Inside a robot's wrist, a short shaft carries a bevel gear at one end and a spur gear at the other. Datum: the bevel gears' common apex, z along the shaft.

- Bevel gear: keyed 12 mm bore, from z = 13 to 27.5 mm, then a shim of 0.5 mm.
- Two ball bearings, 12 × 28 × 8 mm, at z = 28 to 36 and 72 to 80 mm.
- Spur gear: keyed 12 mm bore, z = 80 to 97 mm; it must not creep outward.
- A cover closes the room at z = 114 mm.
- Torque: 21 N m peak, in both directions. Speed: up to 2,960 rpm.
- The gears must not rock on their keys.
- Runs in gear oil. 3,000 a year.

Everything that fits on has a 12 mm bore, so the design comes down to shoulders, fits and keys. I turn the shaft from 15.875 mm bar of 42CrMo4. The middle, from 36 to 72 mm, stays at bar size and forms the shoulders for both bearings.

The two ends are ground to 12.01 mm. This is tight in the bearings. A gear with the usual H7 bore can measure up to 12.018 mm and would then be loose, so the gears are paired with their shafts for a tight fit and shrunk on. Then they cannot rock when the torque reverses. Each gear has a seat for a 4 × 12 mm key, 2.5 mm deep, at z = 21 and 88.5 mm. Counting only the 9.5 mm core left at a seat, 21 N m gives 125 MPa in shear, which this steel carries.

A groove at z = 97 mm takes a circlip that holds the spur gear. The shaft ends at 100.5 mm, well short of the cover.

The model, in build123d:

```python
"""Cross shaft."""

import math
from collections import namedtuple
from build123d import *

Turned = namedtuple("Turned", "outer inner grooves inner_grooves ramps inner_ramps", defaults=((),) * 5)
Key = namedtuple("Key", "width height length seat")
UP = (0, 0, 1)
AHEAD = (1, 0, 0)
CENTRE = [(0, 0)]
LEAD_IN = 0.5
RAMP = 20
TIGHT = 0.01  # on a ground or bored seat for a bearing ring or a keyed hub: m5 outside, M6 inside
KEYS = {12: Key(4, 4, 12, 2.5), 25: Key(8, 7, 20, 4)}  # DIN 6885: the loose key of each shaft
CROSS_SHAFT, CROSS_KEYS = Turned([(12 + TIGHT, 13, 36), (15.875, 36, 72), (12 + TIGHT, 72, 100.5)], [], [(11.5, 97, 98.1)]), [(12, 21), (12, 88.5)]
CUT = Mode.SUBTRACT


def outline(plane, points):
    """A sketch of a polygon; a third number rounds that corner."""
    with BuildSketch(plane) as sketch:
        Polygon(*[p[:2] for p in points], align=None)
        for radius in sorted({p[2] for p in points if len(p) > 2}):
            sharp = {(vertex.X, vertex.Y): vertex for vertex in sketch.vertices()}
            fillet([sharp[min(sharp, key=lambda at: math.dist(at, p[:2]))] for p in points if len(p) > 2 and p[2] == radius], radius)
    return sketch.sketch


def spun(plane, points, mode=Mode.ADD):
    """An outline (radius, height) revolved about the plane's normal."""
    return revolve(outline(Plane(plane.origin, plane.x_dir, -plane.y_dir), points), Axis(plane.origin, plane.z_dir), mode=mode)


def disc(d, start, end, mode=Mode.ADD, plane=Plane.XY, bore=0, points=CENTRE):
    with BuildSketch(plane.offset(start)) as sketch:
        with Locations(*points):
            Circle(d / 2)
            if bore:
                Circle(bore / 2, mode=CUT)
    extrude(sketch.sketch, end - start, dir=plane.z_dir, mode=mode)


def contour(steps, inside=False, bevel=LEAD_IN, ramps=()):
    """(radius, z) along the steps, with a lead-in on every edge that stands out; bevel is that of the last."""
    points, way, ramps = [], -1 if inside else 1, dict(ramps)
    for k, (d, start, end) in enumerate(steps):
        for z, sense, size in ((start, 1, LEAD_IN), (end, -1, bevel if k == len(steps) - 1 else LEAD_IN)):
            proud = way * (d - steps[k - sense][0]) / 2 if 0 <= k - sense < len(steps) else math.inf
            if z in ramps and proud > 0:
                points += [(d / 2 - way * min(proud, ramps[z] * math.tan(math.radians(RAMP))), z), (d / 2, z + sense * ramps[z])][::sense]
            else:
                points += [(d / 2 - way * size, z), (d / 2, z + sense * size)][::sense] if proud > 2 * LEAD_IN else [(d / 2, z)]
    return points[:1] + [b for a, b in zip(points, points[1:]) if math.dist(a, b) > 1e-6]


def turn(piece, bevel=LEAD_IN):
    """Revolves a turned piece about Z, bores it and cuts its grooves."""
    start, end = piece.outer[0][1], piece.outer[-1][2]
    spun(Plane.XY, [(0, start), *contour(piece.outer, False, bevel, piece.ramps), (0, end)])
    if piece.inner:
        d, _, floor = piece.inner[-1]
        wall = contour(piece.inner, True, ramps=piece.inner_ramps)
        spun(Plane.XY, [(0, start), *(wall if floor == end else [*wall[:-2], (d / 2, floor)]), (0, floor)], CUT)
    for d, start, end in piece.grooves:
        disc(2 * d, start, end, CUT, bore=d)
    for d, start, end in piece.inner_grooves:
        disc(d, start, end, CUT)


def key_plane(shaft, middle):
    """The floor of the seat of a loose key."""
    return Plane((shaft / 2 - KEYS[shaft].seat, 0, middle), UP, AHEAD)


def key_shape(key, plane, mode):
    with BuildSketch(plane) as sketch:
        SlotOverall(key.length, key.width)
    extrude(sketch.sketch, key.height, mode=mode)


def key_seat(shaft, middle):
    key_shape(KEYS[shaft], key_plane(shaft, middle), CUT)


with BuildPart() as shaft:
    turn(CROSS_SHAFT)
    for key in CROSS_KEYS:
        key_seat(*key)

result = shaft.part
```
